Just above a robot's elbow, two parallel arm plates must be held 41.1 mm apart and made to share the drive's load. Each plate is 2 mm thick, with a 2.7 mm hole on the tie's centre line for an M2.5 screw 6 mm long. The elbow axis runs parallel to the tie, 23.3 mm away, and the drive's case sweeps a radius of 19.1 mm about it. The drive peaks at 2.3 N m, so at most 99 N acts across the tie. Eight a year.

The sweeping case leaves 23.3 - 19.1 = 4.2 mm from the tie's centre line, so the tie has to be slim. A 6 mm round rod clears the case by 1.2 mm and still has 1.75 mm of wall round an M2.5 thread.

It is 6061-T6 bright bar, faced to 41.1 mm in the lathe, tapped at both ends and anodised. The bar's own surface serves as the outside, so only the ends are cut. Each thread is 6 mm deep with a core hole 1.5 mm deeper; the screw reaches 4 mm past the plate and can't bottom. Ends and thread mouths have 0.3 mm chamfers, so the faces seat flat on the plates.

The part in build123d (millimetres):

```python
"""Elbow tie."""

from types import SimpleNamespace
from build123d import *

PLAY = 0.05  # between each arm plate and the drive's face on that side
PITCH = {2: 0.4, 2.5: 0.45, 3: 0.5, 4: 0.7, 6: 1}
SMALL = SimpleNamespace(name="Arm", half=17.8, head=12, tail=38.6, corner=5, flange=14.5, cover=17.75, face=20.5, horn=22, circle=16, eye=8, m=2,
                        row=15, stations=(6.3, 23.3), end=35.8, end_row=8.5, cover_end=32.5, back=(14, 30, 18), socket=21, hub=8, saddle=20.9, ribs=3)
ELBOW_TIE_D = 6
TAPPED = 6
TAP_RUN = 1.5
BREAK = 0.3  # chamfer on machined edges and at the mouths of threads
UP, DOWN = (Align.CENTER, Align.CENTER, Align.MIN), (Align.CENTER, Align.CENTER, Align.MAX)
OVER = Rot(180, 0, 0)  # turns a thread over, to run up into the rod from its lower end


def span(size):
    return 2 * (size.face + PLAY)


def blind_thread(deep=TAPPED, m=2.5):
    """What a blind tapped hole takes away below z = 0."""
    with BuildPart() as hole:
        Cylinder(m / 2, deep, align=DOWN)
        Cylinder((m - PITCH[m]) / 2, deep + TAP_RUN, align=DOWN)
        Cone(m / 2, m / 2 + BREAK, BREAK, align=DOWN)
    return hole.part


with BuildPart() as tie:
    Cylinder(ELBOW_TIE_D / 2, span(SMALL), align=UP)
    chamfer(tie.edges().filter_by(GeomType.CIRCLE), BREAK)
    with Locations(OVER, (0, 0, span(SMALL))):
        add(blind_thread(), mode=Mode.SUBTRACT)

result = tie.part
```
